- Rear half of a two-camera housing that tilts in a gimbal.
- Datum: on the tilt axis, at the split; x right, z backward.
- Front half: 96 x 53.8 mm outline with R9 corners, centred at x = −7.5, wall 1.4 mm. It has M2.5 threads at x = −43 and 28, y = ±22.7.
- Inside, a metal frame has its rear face at z = 21, with M2 threads at x = −42 and 25, y = ±12. A 54 x 30 mm board behind it reaches z = 27 with its screws.
- On the tilt axis, a 38 mm motor comes through the right side and a 32 mm bearing seat through the left.
- Everything must turn within 47 mm of the tilt axis.
- The electronics inside give off about 5 W.
- Outdoors, dry. 500 a year.

This is a thin box with deep screw wells, a natural injection moulding. PC-ABS takes knocks and holds its shape over warm electronics.

The depth is 31 mm, which leaves 2.6 mm behind the board's screws and keeps the corners about 41 mm from the tilt axis. Walls are 1.4 mm, with 0.5° of draft.

The split runs through the tilt axis, so motor and bearing seat each need only a half-round notch. The notches leave 0.4 mm round them, and their ends lean out by 4° so that the mould halves shut there without slides.

Eight wells reach in from the back: four to the frame at z = 21, four to the front half at the split. Each ends in a 2 mm floor under the screw head. Four small tongues slip inside the front half and line up the walls. Five slots, 20 mm long, let heat out.

The model, in build123d:

```python
"""Camera rear."""

import math
from build123d import *

M2_CLEAR = 2.2
DRAFT = 1
SHUT_OFF = 4
PITCH_FACE = 46
BELL_D = 38
BELL_H = 11
CAMERA_X, CAMERA_W, CAMERA_H, CAMERA_R, CAMERA_EDGE = -7.5, 96, 53.8, 9, 2.2
CAMERA_REAR = 31
CAMERA_WALL = 1.4
CAMERA_DRAFT = 0.5
CASE_SCREWS = [(x, y) for x in (-43, 28) for y in (-22.7, 22.7)]
WEB_SCREWS = [(x, y) for x in (-42, 25) for y in (-12, 12)]
BRACKET_T = 2
WEB_Y = 19
CASE_FLOOR = 2
SEAT_X = -55.5
SEAT_D = 32
SEAT_T = 4
BRACKET_LEFT, BRACKET_RIGHT = SEAT_X + SEAT_T, PITCH_FACE - BELL_H
UP = (Align.CENTER, Align.CENTER, Align.MIN)
DOWN = (Align.CENTER, Align.CENTER, Align.MAX)


def polar(radius, angle):
    return radius * math.cos(math.radians(angle)), radius * math.sin(math.radians(angle))


def drafted(diameter, length, angle=DRAFT):
    """The diameter that a drafted boss has grown to after length."""
    return diameter + 2 * length * math.tan(math.radians(angle))


def camera_case(depth, inset):
    """Half of the camera's outside from the split at z = 0, inset from it."""
    with BuildPart() as case:
        with BuildSketch():
            with Locations((CAMERA_X, 0)):
                RectangleRounded(CAMERA_W - 2 * inset, CAMERA_H - 2 * inset, CAMERA_R - inset)
        extrude(amount=depth - inset, taper=CAMERA_DRAFT)
        fillet(case.edges().group_by(Axis.Z)[-1], CAMERA_EDGE - inset)
    return case.part


def axis_notches():
    """Cutter for the openings round the pitch bell and the idler seat: half rounds whose ends lean out toward the split."""
    with BuildPart() as notches:
        for x, diameter, way in ((BRACKET_RIGHT, BELL_D + 0.8, 1), (BRACKET_LEFT, SEAT_D + 0.8, -1)):
            (y, z), foot = polar(diameter / 2, SHUT_OFF), diameter / 2 / math.cos(math.radians(SHUT_OFF))
            with BuildSketch(Plane.YZ.offset(x)):
                with BuildLine():
                    ThreePointArc((y, z), (0, diameter / 2), (-y, z))
                    Polyline((-y, z), (-foot, 0), (foot, 0), (y, z))
                make_face()
            extrude(amount=CAMERA_W / 2, dir=(way, 0, 0))
    return notches.part


CASE_WELLS = [(CASE_SCREWS, 0, 2.8, 4.9), (WEB_SCREWS, WEB_Y + BRACKET_T, M2_CLEAR, 4.3)]  # places, seat, hole, well
CASE_VENTS = (5, 5, 1.6, 20)  # count, pitch, width, length

outside, room, notches = camera_case(CAMERA_REAR, 0), camera_case(CAMERA_REAR, CAMERA_WALL), axis_notches()
inner, wall_y = CAMERA_REAR - CAMERA_WALL, CAMERA_H / 2 - CAMERA_WALL
count, pitch, width, length = CASE_VENTS
with BuildPart() as rear:
    add(outside)
    add(room, mode=Mode.SUBTRACT)
    add(notches, mode=Mode.SUBTRACT)
    for places, seat, hole, well in CASE_WELLS:
        with Locations(*[(x, y, seat) for x, y in places]):
            Cone(well / 2 + 1, drafted(well + 2, inner - seat, 0.5) / 2, inner - seat, align=UP)
            Cylinder(hole / 2, CASE_FLOOR, align=UP, mode=Mode.SUBTRACT)
        with Locations(*[(x, y, seat + CASE_FLOOR) for x, y in places]):
            Cone(well / 2, drafted(well, CAMERA_REAR, 0.5) / 2, CAMERA_REAR, align=UP, mode=Mode.SUBTRACT)
    with BuildSketch(Plane.XY.offset(inner)):  # ribs that end in tongues inside the front half
        with Locations((CAMERA_X, 0)), GridLocations(30, 2 * wall_y - 1.6, 2, 2):
            Rectangle(1.5, 2.8)
    extrude(amount=-inner, taper=0.5)
    with Locations((CAMERA_X, 0)), GridLocations(30, 2 * wall_y - 1.8, 2, 2):
        Box(0.96, 1.6, 2, align=DOWN)
    with BuildSketch(Plane.XY.offset(CAMERA_REAR)):
        with Locations((CAMERA_X, 0)), GridLocations(pitch, 0, count, 1):
            SlotOverall(length, width, rotation=90)
    extrude(amount=-CAMERA_WALL, mode=Mode.SUBTRACT)

result = rear.part
```
